The tread of a small robot's drive wheel, running on a smooth indoor maze floor with 1 mm joints. Grip decides how fast the robot can start and stop.

Interfaces, in mm from the hub's inner end:
- aluminium hub with a waist of 20.5 diameter from 0.8 to 20.2, between rims of 23 diameter;
- five round pockets in the waist at 17.25, each 2.5 diameter and 1.2 deep plus a 118 degree drill point, 60 degrees apart;
- in the sixth place, an M2 set screw that a key must reach from outside;
- axle 13 above the floor.

Loads are 35 mN m of drive torque and up to 7 N from the floor. Yearly need: 300.

Grip calls for a soft rubber, and the pockets call for one that flows into them. Silicone cast round the hub does both, in a simple mould that 300 a year can pay for.

The axle height fixes the outside at 26. The rubber is 2.75 thick over the waist and stands 1.5 proud of the rims, so metal stays off the floor even on a 1 mm joint. It fills the full 19.4 between the rims, which hold it sideways.

I don't rely on silicone sticking to bare aluminium. Five pegs fill the pockets and carry the torque: 35 mN m at 10.25 radius is 3.4 N, or about 0.14 MPa of shear in each peg.

A 2.5 hole over the set screw lets the screw and its key through. The edges are rounded by 0.8. The mould parts at the inner edge, so no seam crosses the tread.

The part in OpenSCAD (millimetres):

```openscad
// Tyre.

$fn = 96;

TYRE_D = 26;
TYRE_EDGE_R = 0.8;
HUB_L = 21;
HUB_RIM = 0.8;
HUB_WAIST_D = 20.5;  // the tyre lies in the waist between two rims
HUB_CUP_DEPTH = 13.5;
HUB_HOLES = 6;
SET_KEY_HOLE = 2.5;
SET_Z = (HUB_CUP_DEPTH + HUB_L) / 2;
// pockets that key the silicone
ANCHOR_D = 2.5;
ANCHOR_DEPTH = 1.2;
DRILL_POINT = 118;
ANCHOR_TIP = ANCHOR_D / 2 / tan(DRILL_POINT / 2);

// Places children on the hub's waist at the set screw's height, their z pointing outward.
module radial(angle) {
    translate([0, 0, SET_Z])
        rotate([0, 0, angle])
            translate([HUB_WAIST_D / 2, 0, 0])
                rotate([0, 90, 0])
                    children();
}

module anchor() {
    rotate_extrude()
        polygon([
            [0, 0.5],
            [0, -ANCHOR_DEPTH - ANCHOR_TIP],
            [ANCHOR_D / 2, -ANCHOR_DEPTH],
            [ANCHOR_D / 2, 0.5]
        ]);
}

module ring() {
    translate([0, 0, HUB_L / 2])
        rotate_extrude()
            intersection() {
                offset(r = TYRE_EDGE_R)
                    offset(delta = -TYRE_EDGE_R)
                        square([TYRE_D, HUB_L - 2 * HUB_RIM], center = true);
                translate([HUB_WAIST_D / 2, -HUB_L / 2])
                    square([TYRE_D, HUB_L]);
            }
}

difference() {
    union() {
        ring();
        for (k = [1 : HUB_HOLES - 1])
            radial(90 + 360 / HUB_HOLES * k)
                anchor();
    }
    // way for the set screw and its key
    radial(90)
        cylinder(h = TYRE_D - HUB_WAIST_D + 1, d = SET_KEY_HOLE, center = true);
}
```
